Design the piece that joins one end of a robot's bumper tube to the tub. Datum: the middle of the tube's end face, with axes along and square to the tube there.

1. The tube is steel, 25 mm square with 1.5 mm walls, and leans back 18 degrees to the tub's flat wall. The wall is 25 mm behind the datum, measured square to the wall.
2. A steel lug, 14 mm wide and 6 mm thick, projects from the wall, square to the tube and not to the wall. Its top face is 1.5 mm below the datum. Its 7 mm hole, for an M6 x 12 cap screw from below, is 11 mm beyond the end face and 8.5 mm toward the wall. Its nose reaches 0.5 mm past the tube's centre line.
3. The bumper is lowered onto the lug.
4. Driven against an obstacle, the motors can push with up to 520 N through one end.
5. It stands outdoors, and people touch it.
6. 400 a year.

The push should go straight into the wall, not through the screw. So I mill a solid block of S235, which welds to the tube, and cut its back at 18 degrees to lie flat on the wall. Inside its broken edges about 385 mm² bears there: 520 N gives 1.35 MPa.

The block is 22 mm wide and 27 mm high, so it stands 1 mm proud of the tube above and below and leaves a ledge for the weld. The upper and lower front edges are rounded to 4 mm.

A pocket, open below and toward the wall, drops over the lug. It is 16 mm wide, which gives the lug 1 mm on each side and leaves 3 mm walls. Its 12 mm depth takes the 6 mm lug and the 6 mm screw head, so nothing hangs out below. The M6 thread in its roof is blind and 8 mm deep, for 6 mm of engaged screw; about 3 mm of steel closes it above.

Sharp milled edges and bare steel suit neither hands nor rain. So the block is tumbled before welding, which breaks its other edges by 0.3 mm, and the welded bumper is painted, with the threads masked.

The part in CadQuery (millimetres):

```python
"""Bumper end.

The origin lies in the block's front face, 13.5 mm in front of the brief's datum.
x points away from the tube's end, y square to the tube toward the wall, and z up.
Tumbling breaks the milled edges by 0.3, which is not drawn; the welded bumper is painted.
"""

import math
import cadquery as cq

PITCH = {2: 0.4, 3: 0.5, 4: 0.7, 5: 0.8, 6: 1, 8: 1.25, 12: 1.75}
LENGTH = 595
TUB_Y = 239
BAR = 25
BAR_CORNER = 4
BAR_R = 430
BAR_ANGLE = 18
BAR_CENTRE_Y = BAR_R + BAR / 2 - LENGTH / 2
END_W, END_H = 22, 27
END_POCKET_W, END_POCKET_Y, END_POCKET_R, END_POCKET_DEEP = 16, 12, 4.5, 12  # open below: each end hangs on a lug of the tub
END_SCREW_Y, END_THREAD, END_DRILL = 22, 8, 11
END_R = BAR_R + END_H / 2
END_Y0 = BAR_CENTRE_Y - END_R * math.cos(math.radians(BAR_ANGLE))
END_L = (-TUB_Y - END_Y0) / math.cos(math.radians(BAR_ANGLE))


def tapped_hole(d, thread, drill):
    """A blind tapped hole that runs from the origin toward -z."""
    core = (d - PITCH[d]) / 2
    return (
        cq.Workplane("XZ")
        .polyline([(0, 0), (d / 2, 0), (d / 2, -thread), (core, -thread), (core, -drill), (0, -drill - core * math.tan(math.radians(20)))])
        .close()
        .revolve(360, (0, 0), (0, 1))
    )


END_SCREW = (END_W / 2, END_SCREW_Y, END_POCKET_DEEP - END_H / 2)

piece = (
    cq.Workplane("XY")
    .polyline([(0, 0), (END_W, 0), (END_W, END_L - END_W * math.tan(math.radians(BAR_ANGLE))), (0, END_L)])
    .close()
    .extrude(END_H / 2, both=True)
    .faces("<Y")
    .edges("|X")
    .fillet(BAR_CORNER)
)
pocket = (
    cq.Workplane("XY", origin=(END_W / 2, END_POCKET_Y + END_L / 2, -END_H / 2))
    .rect(END_POCKET_W, END_L)
    .extrude(END_POCKET_DEEP)
    .edges("|Z")
    .fillet(END_POCKET_R)
)
screw = tapped_hole(6, END_THREAD, END_DRILL).rotate((0, 0, 0), (1, 0, 0), 180).translate(END_SCREW)

result = piece.cut(pocket).cut(screw)
```
